- Lower half of a robot vacuum's drive gearbox. Datum: gear pin's axis, joint with the upper half at z 0; mm.
- Motor: can 23.8 across, 30.5 long, axis along x at y -9, z 0, front face x 12.5. Nose 6.2, tail 8 across; lugs 13 apart.
- Gear pin: 2 across, foot z -13. The gear on it starts at z -7.4.
- Output shaft: 4 across, vertical, at (-16.8, 0). Its gear is 26.2 across, underside z -7.1.
- Base: a sleeve round that shaft, 14 across, top z -10; a roof at z -14.5; three bosses at z -2 with spigots 4.8 × 0.9, at (-37, 0), (2, -20), (3, 20), for 2.6 screws through both halves.
- The upper half has like spigots there and at (33, 8.4), where a screw must draw the halves together.
- Output shaft peak: 0.3 N m, 33 N sideways.
- 50,000 a year.

The output shaft runs directly in this part, so I mould it in acetal and need no bushes. The joint lies at the motor's axis, so each half is a simple open tray with 1.6 mm walls, and the motor is laid in.

A cup with a 14.25 mm bore fits over the base's sleeve and puts gearbox and shaft on one axis. On top of it sits the shaft's bearing, 4.2 mm in bore and 2.2 long past its chamfer, 0.2 mm under the gear. At the peak the gear pushes sideways with 0.3 / 0.0126 / cos 20° = 25 N, and the shaft adds 33 N. Taking both, this bearing would see 58 / (4 × 2.2) = 6.6 MPa.

The gear pin stands in a blind hole, and another in the upper half shuts it in, so it cannot drop out. Notches hold the motor's nose and tail, and a slit keys its lugs against turning.

Three ears drop over the base's spigots. The fourth has its own screw boss.

CAD program (build123d, mm):

```python
"""Drive case."""

import math
from collections import namedtuple
from functools import cache
from build123d import *

THIN = 1.6  # walls
DRAFT, FINE_DRAFT, PIN_DRAFT = 1.0, 0.6, 0.55
THIN_COVE = THIN / 2
PLAY = 0.2
END_PLAY = 0.25  # at each face of a wheel that turns in a case
Screw = namedtuple("Screw", "d head height pilot clear boss")
USUAL = Screw(2.6, 4.9, 2.15, 2.0, 2.9, 5.8)
SLEEVE_D = 14
SLEEVE_TOP = 44
SHAFT_D = 4
HUB_D = 6.5
MODULE = 0.5
SPUR_MODULE = 0.7
WORM_TEETH = 24
PINION_TEETH = 12
OUTPUT_TEETH = 36
WORM_PITCH_D = 6
SPUR_CENTRES = SPUR_MODULE * (PINION_TEETH + OUTPUT_TEETH) / 2  # with all play taken up they open by 0.25: contact ratio 1.15
PIN_D = 2
PIN_Z = 41
PINION_Z = 46.6
OUTPUT_Z = 46.9
Motor = namedtuple("Motor", "d flats length nose_d nose_l shaft_l")
DRIVE_MOTOR = Motor(23.8, 23.8, 30.5, 6.2, 1.6, 12.5)  # 280 size
TAIL_D = 8
LUG_SPAN = 13
Gearbox = namedtuple("Gearbox", "motor offset tail side below above ears split")
DRIVE_BOX = Gearbox(DRIVE_MOTOR, (WORM_PITCH_D + MODULE * WORM_TEETH) / 2, 33, 16, 14, 5.6, [(-37, 0), (2, -20), (3, 20)], 54)
MOTOR_EAR = (33, 8.4)  # a fourth screw draws the drive's halves round the motor
EAR_D, EAR_T, SPIGOT_D, SPIGOT_H = 8, 2, 4.8, 0.9
CENTRE = [(0, 0)]


def lean(height, angle=DRAFT):
    """How far a drafted wall moves in over its height."""
    return abs(height) * math.tan(math.radians(angle))


def oblong(w, h, r=0.0, at=CENTRE):
    with BuildSketch() as plan:
        with Locations(*at):
            RectangleRounded(w, h, r) if r else Rectangle(w, h)
    return plan.sketch


def prism(plan, z0, z1, draft=DRAFT, mode=Mode.ADD):
    """Extrudes the plan from z0 to z1, narrowing on the way."""
    faces = [f if (f.normal_at().Z > 0) == (z1 > z0) else -f for f in plan.moved(Pos(0, 0, z0)).faces()]
    return extrude(faces, abs(z1 - z0), taper=draft, mode=mode)


def pocket(plan, z0, z1, draft=DRAFT):
    prism(plan, z0, z1, draft, Mode.SUBTRACT)


def edges_at(body, z):
    """The edges that lie level at the height z."""
    return ShapeList(e for e in body.edges() if all(abs((e @ k).Z - z) < 0.001 for k in (0, 0.3, 0.7, 1)))


def tub(plan, z0, z1, r, draft=DRAFT):
    """The plan from z0 to z1, narrowing on the way, with its edge at z1 rounded."""
    with BuildPart() as body:
        prism(plan, z0, z1, draft)
        fillet(edges_at(body, z1), r)
    return body.part


def posts(places, d, root, tip, draft=FINE_DRAFT, mode=Mode.ADD):
    """Round posts that are d across at their tips."""
    radii = d / 2 + lean(tip - root, draft), d / 2
    with Locations(*[(x, y, (root + tip) / 2) for x, y in places]):
        if draft:
            Cone(*(radii if tip > root else radii[::-1]), abs(tip - root), mode=mode)
        else:
            Cylinder(d / 2, abs(tip - root), mode=mode)


def holes(places, d, mouth, end, draft=0.0):
    posts(places, d, mouth, end, draft, Mode.SUBTRACT)


def lead_in(places, d, z, way, size=0.3):
    """Chamfers the mouths at z of holes that run up (way = 1) or down (-1)."""
    holes(places, d, z, z + way * size, 45)


def pilots(places, screw, mouth, end):
    """Drafted holes for thread-forming screws, with their nominal size halfway down."""
    holes(places, screw.pilot - lean(end - mouth, PIN_DRAFT), mouth, end, PIN_DRAFT)


def barrel(d, x0, x1, y=0.0, z=0.0, mode=Mode.ADD):
    """A cylinder along x."""
    with Locations(((x0 + x1) / 2, y, z)):
        Cylinder(d / 2, abs(x1 - x0), rotation=(0, 90, 0), mode=mode)


def trough(d, x0, x1, depth, y=0.0, z=0.0):
    """Half a cylinder along x, above z or below it, with drafted ends; depth may flatten it."""
    with BuildPart() as body:
        barrel(d, x0 - 1, x1 + 1, y, z)
        prism(oblong(x1 - x0, d + 2, at=[((x0 + x1) / 2, y)]), z, z + depth, mode=Mode.INTERSECT)
    return body.part


def gear_bay(box, grow=0.0):
    """Plan of the room that the gears run in."""
    left, right = -box.tail - grow, box.motor.shaft_l + grow
    low, high = -max(box.offset + WORM_PITCH_D, box.side) - grow, box.side + grow
    return oblong(right - left, high - low, 4 + grow, [((left + right) / 2, (low + high) / 2)])


def motor_bay(box, way, grow=0.0):
    """Half the room of the motor's can, or the wall round it. Two ribs keep the can's end off the rounded corner."""
    m = box.motor
    depth, tail = way * (m.flats / 2 + grow + (m.flats == m.d)), m.shaft_l + m.length
    with BuildPart() as bay:
        add(trough(m.d + 2 * grow, m.shaft_l - 0.2 - grow, tail + THIN_COVE + grow, depth, -box.offset))
        front, *_, rear = bay.faces().sort_by(Axis.X)
        fillet(rear.edges() + ([] if grow else front.edges()) - edges_at(bay, 0), THIN_COVE + grow)
        if not grow:
            pocket(oblong(2, 1.2, at=[(tail + 1.2, s * (TAIL_D / 2 + 1) - box.offset) for s in (-1, 1)]), 0, depth, -FINE_DRAFT)
    return bay.part


def motor_notches(box):
    """Seats for the motor's nose and tail, and the slit whose edges key its lugs against turning."""
    m = box.motor
    tail = m.shaft_l + m.length
    with BuildPart() as notches:
        barrel(m.nose_d + 0.1, m.shaft_l - 3, m.shaft_l + 1, -box.offset)
        barrel(TAIL_D + 0.1, tail - 1, tail + 3, -box.offset)
        prism(oblong(4, LUG_SPAN + 2.2, at=[(tail + 1, -box.offset)]), -0.4, 0.4, 0)
    return notches.part


def gearbox_half(box, way, ears):
    """A case (way = -1) or a cover (1): gear bay, motor cradle and ears."""
    depth = way * (box.above if way > 0 else box.below)
    add(tub(gear_bay(box), 0, depth, THIN_COVE + THIN))
    add(motor_bay(box, way, THIN))
    with BuildSketch() as lugs:
        for x, y in ears:
            inward = (x + 5, y) if x < -box.tail else (x, y - math.copysign(5, y + box.offset))
            SlotCenterPoint(((x + inward[0]) / 2, (y + inward[1]) / 2), (x, y), EAR_D)
    prism(lugs.sketch, 0, way * EAR_T, 0)
    add(tub(gear_bay(box, -THIN), 0, depth - way * THIN, THIN_COVE), mode=Mode.SUBTRACT)
    add(motor_bay(box, way), mode=Mode.SUBTRACT)
    add(motor_notches(box), mode=Mode.SUBTRACT)
    if way > 0:
        posts(ears, SPIGOT_D, 0, -SPIGOT_H)
        holes(ears, USUAL.clear, EAR_T, -SPIGOT_H)
    else:
        holes(box.ears, SPIGOT_D + PLAY, 0, -EAR_T)


@cache
def make_drive_case():
    floor, foot, thrust = THIN - DRIVE_BOX.below, PIN_Z - DRIVE_BOX.split, PINION_Z - DRIVE_BOX.split - END_PLAY
    with BuildPart() as case:
        posts([MOTOR_EAR], USUAL.boss, 0, -10)
        gearbox_half(DRIVE_BOX, -1, DRIVE_BOX.ears + [MOTOR_EAR])
        pilots([MOTOR_EAR], USUAL, 0, -8.8)
        holes([MOTOR_EAR], SPIGOT_D + PLAY, 0, -SPIGOT_H - 0.1)
        # A cup fits over the base's sleeve, and carries the shaft's bearing right under the output gear.
        shaft, cup, seat = [(-SPUR_CENTRES, 0)], SLEEVE_TOP + 0.2 - DRIVE_BOX.split, OUTPUT_Z - 0.2 - DRIVE_BOX.split
        posts(shaft, SLEEVE_D + 0.25 + 2 * THIN, floor, cup + THIN)
        posts(shaft, SHAFT_D + 2 * THIN, cup + THIN, seat)
        holes(shaft, SLEEVE_D + 0.25, -DRIVE_BOX.below, cup, FINE_DRAFT)
        holes(shaft, SHAFT_D + PLAY, cup, seat)
        lead_in(shaft, SLEEVE_D + 0.35, -DRIVE_BOX.below, 1)
        lead_in(shaft, SHAFT_D + PLAY, cup, 1)
        posts(CENTRE, HUB_D - 1, floor, thrust)
        holes(CENTRE, PIN_D + 0.1, 0, foot)  # the pin is shut in between two blind holes
        lead_in(CENTRE, PIN_D + 0.1, thrust, -1)
    return case.part


result = make_drive_case()
```
